One piece, used left and right, has to carry a drive wheel of an indoor robot and let it follow the floor; 120 a year are needed. From the wheel's axle, which is 90 mm above the ground, it turns 220 ahead and 28 below on a 25 mm pin in two flanged bushes, 30 outside and 16 long; it holds a gearbox with an 80 mm body and six M5 screws on a 93 circle; a spring 34 across and 143 long as fitted presses on it 130 behind, from a plate 158 above; and a fixed stop 31 across, 110 ahead and 14 below, must limit it to 5 mm each way there, which is 10 at the axle. It has 57 mm of room sideways, between the chassis wall and the tyre, and must stay 20 off the ground, while the tyre, centred 38 mm outside the gearbox's seating face, brings up to 650 N upward and 330 N lengthwise.

Aluminium 6061-T6, milled from bar 40 mm thick, with the gearbox and bush seats bored. The gearbox's threads are cut 14 deep in both faces, so the same arm serves left or right: it goes across unturned, pocket up and pivot ahead, and its other face then takes the gearbox.

The thickness is for the bushes. Their middles lie 24 mm apart, and the wheel's 650 N and 330 N, together 730 N, act 58 mm from the arm's middle. So a bush takes about 730 x 58/24 = 1,760 N, and up to 200 more directly, or 5 MPa on 25 x 16.

- The stop's hole is 41, which gives the 5 mm each way and leaves webs of 6 mm.
- The spring stands in a pocket 36 wide and 12 deep, whose floor is 158 - 143 = 15 above the axle.
- There are 14 mm of metal above and below the gearbox, and 12 round the bushes.

Edges are chamfered by 0.3 on the mill.

The model, in CadQuery:

```python
"""Swing arm. One piece for both sides: the gearbox's screws are tapped in both faces.

The origin is on the wheel's axle, in the middle of the arm's thickness. x points to the rear, y up, and z across the robot."""

import cadquery as cq

EDGE_BREAK = 0.3  # on the cut edges that a hand meets, where a piece is too large to be tumbled


class SWING:
    t = 40
    pivot = (-220, -28)
    spring = 130
    boss = 54
    eye = 27
    bush = 30
    seat = 15
    stop_d = 31
    play = 5
    stop = (pivot[0] / 2, pivot[1] / 2)


class GEARBOX:
    d = 80
    circle = 93


class SPRING:
    d = 34


PITCH = {5: 0.8}

ARM_OUT = SWING.t / 2


def swing_edge(side):
    """The swing arm's upper or lower edge, from the front."""
    slope, nose, eye = SWING.pivot[1] / SWING.pivot[0], SWING.pivot[0] - SWING.eye, side * SWING.eye
    return [(nose, slope * nose + eye, SWING.eye - 1), (-70, slope * -70 + eye, 20), (-26, side * SWING.boss, 40), (26, side * SWING.boss, 40), (70, eye, 20), (SWING.spring + 26, eye, 10)]


SWING_OUTLINE = swing_edge(-1) + swing_edge(1)[::-1]

arm = (
    cq.Workplane("XY", origin=(0, 0, -ARM_OUT))
    .polyline([(x, y) for x, y, r in SWING_OUTLINE])
    .close()
    .extrude(SWING.t)
)
for x, y, r in SWING_OUTLINE:
    arm = arm.edges(cq.selectors.NearestToPointSelector((x, y, 0))).fillet(r)
arm = arm.faces("|Z").edges().chamfer(EDGE_BREAK)

bores = (
    cq.Workplane("XY", origin=(0, 0, -ARM_OUT))
    .circle(GEARBOX.d / 2)
    .moveTo(*SWING.pivot)
    .circle(SWING.bush / 2)
    .moveTo(*SWING.stop)
    .circle(SWING.stop_d / 2 + SWING.play)
    .extrude(SWING.t)
)
arm = arm.cut(bores)

# Tapped holes. A blind one is drilled three pitches deeper.
for d, depth in ((5, 14), (5 - PITCH[5], 14 + 3 * PITCH[5])):
    holes = (
        cq.Workplane("XY", origin=(0, 0, ARM_OUT))
        .polarArray(GEARBOX.circle / 2, 30, 360, 6)
        .circle(d / 2)
        .extrude(-depth)
    )
    arm = arm.cut(holes).cut(holes.mirror("XY"))

spring_seat = (
    cq.Workplane("XZ", origin=(SWING.spring, SWING.eye, 0))
    .circle((SPRING.d + 2) / 2)
    .extrude(SWING.eye - SWING.seat)
)
arm = arm.cut(spring_seat)

result = arm
```
